Two of these turn a piston rod's push into the sideways pull that closes a small gripper. All positions count from the lever's fixed pivot, a hardened 2.5 m6 pin.
- Input: a 2 mm cross pin in the rod's head, 8 mm to the side and 1.2 mm below the pivot at rest. It rises 2.6 mm in a straight line.
- Output: a 1.8 mm stud on a finger, 6.6 mm above the pivot and 0.4 mm toward the rod at rest. It moves 2.17 mm away from the rod, also in a straight line. A 0.3 mm radius surrounds its root.
- Both levers meet on the one cross pin, inside a 2.2 mm slot in the rod.
- The finger plates on either side are 2.3 mm apart.
- Load: up to 21 N at the cross pin and 26 N at the stud, 180 times a minute.
- Quantity: 8,000 a year, all to one drawing.

Pins that travel straight cannot sit in round holes on a swinging arm, so both arms end in open forks along which the pins can slide. The arms are 8 and 6.6 mm long.

I blank the lever from 2 mm stainless 420 strip, mill the forks and harden it against wear. The inner fork is thinned to 0.9 mm on one side of the middle. A second lever, turned round, then laps it with 0.2 mm between them, and one drawing serves both. The upper fork is thinned to 1.7 mm from the same side, which clears the radius at the stud's root and keeps the milling to one set-up.

Each inner prong is 1.09 mm wide. With 21 N at 1.3 mm it bends at no more than about 155 MPa.

Pivot and forks have 0.03 mm of play, which leaves room for size change in hardening. The pivot is gauged afterwards.

The part in CadQuery (millimetres):

```python
"""Lever."""

import math
import cadquery as cq

PIN_D = 2.5
GUIDE_Z = 40.8
PIVOT_X, PIVOT_Z = 8, 34.2
RUN = 0.03  # running clearance
BREAK, LEAD = 0.2, 0.3  # edge break and lead-in of the inner pieces
INNER_ARM, UPPER_ARM = PIVOT_X, GUIDE_Z - PIVOT_Z
ROD_PIN_DROP, STUD_INSET = 1.2, 0.4  # when open, the fork pin stands below the pivots, and each stud inboard of its pivot
INNER_LEAN, UPPER_LEAN = math.degrees(math.atan(ROD_PIN_DROP / INNER_ARM)), math.degrees(math.atan(STUD_INSET / UPPER_ARM))
INNER_ANGLE = 180 + INNER_LEAN - UPPER_LEAN
LEVER_T, LAP_T, LAP_AT = 2, 0.9, 5.2  # the inner forks lap each other in the rod's head
UPPER_FORK_T, UPPER_FORK_AT = 1.7, 5.2  # thinned to clear the root of the drive stud
BOSS_R, INNER_ARM_W, UPPER_ARM_W, LEVER_ROOT_R = 2.5, 4.2, 3.6, 1
FORK_REACH, FORK_SLACK = 1.1, 0.15
LEVER_BORE, FORK_PLAY = PIN_D + RUN, RUN  # pivot and forks run free as they come from hardening
STUD_D = 1.8
FORK_PIN_D = 2
INNER_FORK_W, UPPER_FORK_W = FORK_PIN_D + FORK_PLAY, STUD_D + FORK_PLAY

LEVER_ARMS = [(INNER_ANGLE, INNER_ARM, INNER_ARM_W, INNER_FORK_W), (90, UPPER_ARM, UPPER_ARM_W, UPPER_FORK_W)]


def along(angle):
    """Workplane at the pivot with its x axis along an arm."""
    return cq.Workplane("XY").transformed(rotate=(0, 0, angle))


def lever_blank():
    """Bell crank about its pivot, the upper arm along +y, before its forks are cut"""
    blank = along(90).circle(BOSS_R).extrude(LEVER_T / 2, both=True)
    for angle, arm, width, _ in LEVER_ARMS:
        end = along(angle).center(arm + FORK_REACH + width / 2, 0).rect(width, width).extrude(LEVER_T, both=True)
        blank = blank.union(
            along(angle).center(arm / 2, 0).slot2D(arm + width, width).extrude(LEVER_T / 2, both=True).cut(end)
        )
    return (
        blank.edges("|Z")
        .filter(lambda e: math.hypot(e.Center().x, e.Center().y) < UPPER_ARM / 2)
        .fillet(LEVER_ROOT_R)
    )


lever = lever_blank()

# forks with their lead-ins
for angle, arm, _, fork_w in LEVER_ARMS:
    slot = (
        along(angle)
        .center(arm + FORK_REACH - FORK_SLACK, 0)
        .slot2D(2 * FORK_REACH + fork_w, fork_w)
        .extrude(LEVER_T, both=True)
    )
    lead_in = (
        along(angle)
        .center(arm + FORK_REACH, 0)
        .polyline([(-LEAD - fork_w / 2, 0), (0, -LEAD - fork_w / 2), (0, LEAD + fork_w / 2)])
        .close()
        .extrude(LEVER_T, both=True)
    )
    lever = lever.cut(slot).cut(lead_in)

# both forks step down from the underside
for angle, at, left in ((INNER_ANGLE, LAP_AT, LAP_T), (90, UPPER_FORK_AT, UPPER_FORK_T)):
    lever = lever.cut(
        along(angle)
        .workplane(offset=-LEVER_T / 2 - left)
        .center(at, 0)
        .box(INNER_ARM, 2 * BOSS_R, LEVER_T, centered=(False, True, False))
    )

lever = lever.faces(">Z").workplane(origin=(0, 0, 0)).hole(LEVER_BORE)
lever = lever.edges("%CIRCLE").filter(lambda e: abs(2 * e.radius() - LEVER_BORE) < 1e-4).chamfer(BREAK)

result = lever
```
